- Where: the outer end of a pivot pin that holds a robot's link in a fork. Two such pivots in each robot, so 240 a year.
- Datum: the outer face of the fork's prong, on the pin's axis; depths run inward.
- Prong: reamed Ø60, 37 mm deep, with six M8 threads on Ø100 in its face.
- Bearing: the inner ring of a taper roller, bore 50, has its face at 40 and must be backed there.
- Pin: ends in a Ø45.96 journal that reaches from 40 to 18, with an M16 thread in its end. An M16 screw has to pull the pin outward and so clamp the bearings.
- Load: half the link's peak of 216 kN, across the axis, from journal to prong.
- Outside: oil mist, and cleaning with rags; screw heads shouldn't stand out.

The cap is a bush, an end stop and a cover in one, turned from C45 bar. Its spigot is 59.96 by 40. It fills the prong's bore and ends against the bearing's inner ring.

A 46 socket, 24 deep, takes the journal with 2 mm to spare at its end, so the screw clamps the bearings and not the pin's tip. The pressure there is 108,000 / (46 × 22) = 107 MPa, which soft C45 bears. The wall round the socket is 7.

Behind the socket a 14 thick web has a 17.5 hole for the M16 screw, and a Ø26 recess, 16 deep, hides its head.

The flange is Ø124 by 14. It takes the six M8 screws, whose heads are sunk 9 and leave 5 mm under them. They only hold the cap against the prong; the link's force goes through the spigot. The edges are tumbled before painting.

The model, in build123d:

```python
"""Pin cap. z = 0 is the spigot's inner end, against the bearing, and z runs outward; the prong's outer face is at z = 40."""

import math
from collections import namedtuple
from build123d import *

LINK_Y = 88
DRAFT = 1.2
LEAD = 0.8
SLIP = 0.04
PITCH = {3: 0.5, 4: 0.7, 5: 0.8, 6: 1, 8: 1.25, 10: 1.5, 12: 1.75, 16: 2, 20: 2.5, 24: 3, 25: 1.5}
CLEARANCE = {3: 3.4, 4: 4.5, 5: 5.5, 6: 6.6, 8: 9, 10: 11, 12: 13.5, 16: 17.5, 20: 22, 24: 28}
HEAD_D = {3: 5.5, 4: 7, 5: 8.5, 6: 10, 8: 13, 10: 16, 12: 18, 16: 24, 20: 30, 24: 36}  # ISO 4762
KEYS = {15: (5, 5, 3), 24: (8, 7, 4), 36: (10, 6, 3.5), 40: (12, 8, 5), 42: (12, 8, 5), 65: (12, 8, 5), 70: (12, 8, 5)}  # DIN 6885: width, height, depth in the shaft
DRILL_POINT = 118
SEAL_LEAD = (2, 6)  # depth and length of the taper that a lip seal is pushed over
GROOVE_W = 4
GROOVE_DEEP = 2.4
EYE_W = 74
PRONG_FAR = 165


def sin(angle):
    return math.sin(math.radians(angle))


def cos(angle):
    return math.cos(math.radians(angle))


def polar(r, angle):
    return r * cos(angle), r * sin(angle)


def up(z):
    return Pos(0, 0, z)


def even(count, start=0):
    return [start + k * 360 / count for k in range(count)]


def circle(at, pcd, angles):
    return [at * Pos(*polar(pcd / 2, a)) for a in angles]


Round = namedtuple("Round", "u v r")  # an outline runs round this circle
Turned = namedtuple("Turned", "outer inner sealed", defaults=[(), 0])  # steps of (diameter, length) from z = 0; sealed: the diameter that ends in a lip seal's taper
Drilled = namedtuple("Drilled", "at d depth tap ream sink", defaults=[0, False, 0])  # at: the mouth; tap: depth of thread; sink: diameter of a lead-in
Sunk = namedtuple("Sunk", "at d depth")  # a screw head's counterbore; at: its floor
Bored = namedtuple("Bored", "at d depth lead", defaults=[LEAD, LEAD])  # a seat with a lead-in, or without a depth the lead-in alone; at: the mouth
Faced = namedtuple("Faced", "at d spigot spigot_h high spare", defaults=[0, 0, 14, 0])  # a round face, with a spigot left standing; spare: a middle that is left alone
Planed = namedtuple("Planed", "at length width high", defaults=[14])
Grooved = namedtuple("Grooved", "at corners inset", defaults=[0])  # an O-ring's groove along an outline
Keyseat = namedtuple("Keyseat", "d z length")  # in a shaft, on its +x side
AXES = {"X": lambda t: Plane.YZ.offset(t), "Y": lambda t: Plane.XZ.offset(-t), "Z": lambda t: Plane.XY.offset(t)}


class Bolts(namedtuple("Bolts", "d length grip places")):
    """Cap screws of one joint, class 12.9, fitted with thread locker, which also seals those that pass through grease. places: under the heads; grip: from there to the tapped face."""

    def on(self, at):
        return self._replace(places=[at * place for place in self.places])

    def clear(self, sunk=0, lift=0):
        bores = [Sunk(place, HEAD_D[self.d] + 2, sunk) for place in self.places if sunk]
        return [Drilled(place * up(sunk + lift), CLEARANCE[self.d], sunk + lift + self.grip + 4) for place in self.places] + bores

    def tapped(self, through=0):
        thread = through + 2.5 * PITCH[self.d] if through else self.length - self.grip + 2 * PITCH[self.d]
        return [tap(place * up(-self.grip), self.d, thread) for place in self.places]


def tap(at, d, thread):
    return Drilled(at, d, thread + 2.5 * PITCH[d], thread)


def outline(corners, inset=0.0):
    """A closed wire through corners (u, v, fillet radius) and round circles."""
    if len(corners) == 1:
        return Wire.make_circle(corners[0].r - inset, Plane((corners[0].u, corners[0].v, 0)))
    if sum(a[0] * b[1] - b[0] * a[1] for a, b in zip(corners, [*corners[1:], corners[0]])) < 0:
        corners = corners[::-1]
    spots = [(Vector(c[0], c[1]), c.r if isinstance(c, Round) else 0) for c in corners]
    normals = [math.degrees(math.atan2((q - p).Y, (q - p).X) - math.acos((r - s) / (q - p).length)) for (p, r), (q, s) in zip(spots, [*spots[1:], spots[0]])]
    arcs = []
    for k, (corner, (centre, r)) in enumerate(zip(corners, spots)):
        turn = (normals[k] - normals[k - 1]) % 360
        if not r:
            turn -= 360 * (turn > 180)
            r = math.copysign(corner[2], turn)
            centre -= Vector(*polar(r / cos(turn / 2), normals[k - 1] + turn / 2))
        arcs.append([centre + Vector(*polar(r - inset, normals[k - 1] + turn * part)) for part in (0, 0.5, 1)])
    return Wire([edge for arc, after in zip(arcs, [*arcs[1:], arcs[0]]) for edge in (Edge.make_three_point_arc(*arc), Edge.make_line(arc[2], after[0]))])


def slab(corners, axis, low, high, parting=0, edge=0, draft=DRAFT, inset=0):
    """An outline drawn along an axis, with draft away from the mould's parting and rounded ends."""
    widest = min(max(parting, low), high)
    levels = sorted({low, widest, high}) if draft else [low, high]
    wires = [AXES[axis](t) * outline(corners, inset + abs(t - widest) * math.tan(math.radians(draft))) for t in levels]
    solid = Solid.make_loft(wires, ruled=True)
    ends = [t for t in (low, high) if edge and (t != widest or not draft)]
    rim = [e for e in solid.edges() if any(all(abs(tuple(e @ s)["XYZ".index(axis)] - t) < 1e-4 for s in (0, 0.5, 1)) for t in ends)]
    return solid.fillet(edge, rim) if rim else solid


def cored(corners, axis, low, high, edge=0, inset=0):
    """A room that a sand core leaves: no draft."""
    return slab(corners, axis, low, high, edge=edge, draft=0, inset=inset)


def spun(profile, at=Pos()):
    """(radius, z) points turned about the z of a place."""
    return at * Solid.revolve(Face(Wire.make_polygon([(r, 0, z) for r, z in profile])), 360, Axis.Z)


def rod(d, low, high, at=Pos()):
    return at * Solid.make_cylinder(d / 2, high - low, Plane.XY.offset(low))


def block(x0, x1, y0, y1, z0, z1):
    return Solid.make_box(x1 - x0, y1 - y0, z1 - z0, Plane((x0, y0, z0)))


def cut(*solids):
    add(list(solids), mode=Mode.SUBTRACT)


def length(turned):
    return sum(step[1] for step in turned.outer)


def contour(turned):
    """The half section of a turned piece, with a lead-in on every outside corner."""
    sides = []
    for steps in (turned.outer, turned.inner or [(0, length(turned))]):
        levels = [sum(step[1] for step in steps[:k]) for k in range(len(steps) + 1)]
        sides.append([(d / 2, z) for (d, _), *ends in zip(steps, levels, levels[1:]) for z in ends])
    points, section = [Vector(*p) for p in dict.fromkeys(sides[0] + sides[1][::-1])], []
    for before, here, after in zip([points[-1], *points], points, [*points[1:], points[0]]):
        size = min(LEAD, 0.3 * (here - before).length, 0.3 * (after - here).length)
        broken = here.X and size > 0.35 and (here - before).cross(after - here).Z > 0
        sizes = SEAL_LEAD[::-1] if 2 * here.X == turned.sealed and after.X < here.X else (size, size)
        section += [here + (p - here).normalized() * s for p, s in zip((before, after), sizes)] if broken else [here]
    return [(round(p.X, 3), round(p.Y, 3)) for p in section]


def turn(turned):
    with BuildSketch(Plane.XZ) as section:
        Polygon(*contour(turned), align=None)
    revolve(section.sketch, Axis.Z)


def tool_path(feature):
    """What a machined feature takes away."""
    if isinstance(feature, Drilled):
        r = (feature.d - (PITCH[feature.d] if feature.tap else 0)) / 2
        thread = [(feature.d / 2, 0), (feature.d / 2, -feature.tap), (r, -feature.tap)] if feature.tap else [(r, 0)]
        thread = [(feature.sink / 2, 0), (r, r - feature.sink / 2)] if feature.sink else thread
        return spun([(0, 0), *thread, (r, -feature.depth), (0, -feature.depth - r / math.tan(math.radians(DRILL_POINT / 2)))], feature.at)
    if isinstance(feature, Sunk):
        return rod(feature.d, 0, feature.depth + 1, feature.at)
    if isinstance(feature, Bored):
        r = feature.d / 2
        return spun([(0, 1), (r + feature.lead + 1, 1), *((r, -z) for z in sorted({feature.lead, feature.depth})), (0, -feature.depth)], feature.at)
    if isinstance(feature, Faced):
        r, h = feature.spigot / 2, feature.spigot_h
        spigot = [(r, 0), (r, h - LEAD), (r - LEAD, h), (feature.spare / 2, h)] if r else [(feature.spare / 2, 0)]
        return spun([*spigot, (feature.spare / 2, h + feature.high), (feature.d / 2, h + feature.high), (feature.d / 2, 0)], feature.at)
    if isinstance(feature, Planed):
        return feature.at * block(-feature.length / 2, feature.length / 2, -feature.width / 2, feature.width / 2, 0, feature.high)
    if isinstance(feature, Grooved):
        outer, inner = (feature.at * cored(feature.corners, "Z", -GROOVE_DEEP, 0.1, inset=feature.inset + way * GROOVE_W / 2) for way in (-1, 1))
        return outer - inner
    return key_shape(feature)


def machine(features):
    for kind in (Planed, Faced, Bored, Grooved, Keyseat, Sunk, Drilled):
        if paths := [tool_path(feature) for feature in features if isinstance(feature, kind)]:
            cut(*paths)


def key_shape(seat):
    width, height, depth = KEYS[seat.d]
    ends = [Round(0, seat.z + way * (seat.length - width) / 2, width / 2) for way in (-1, 1)]
    return cored(ends, "X", seat.d / 2 - depth, seat.d / 2 - depth + height)


CAP_BOLTS = Bolts(8, 20, 5, circle(up(5), 100, even(6)))
PRONG_BORE = 60
CAP_Y = LINK_Y + EYE_W / 2
PIN_CAP = Turned([(PRONG_BORE - SLIP, PRONG_FAR - CAP_Y), (124, 14)], [(46, 24), (17.5, PRONG_FAR - CAP_Y - 26), (26, 16)])
PIN_CAP_WORK = CAP_BOLTS.on(up(PRONG_FAR - CAP_Y)).clear(sunk=9)


def local(at):
    return [round(v, 4) for v in at.position]


def thread(at, d, deep, male=False, pitch=None):
    return {"male": male, "d": d, "pitch": pitch or PITCH[d], "from": local(at), "to": local(at * up(-deep))}


with BuildPart() as cap:
    turn(PIN_CAP)
    machine(PIN_CAP_WORK)

result = cap.part
```
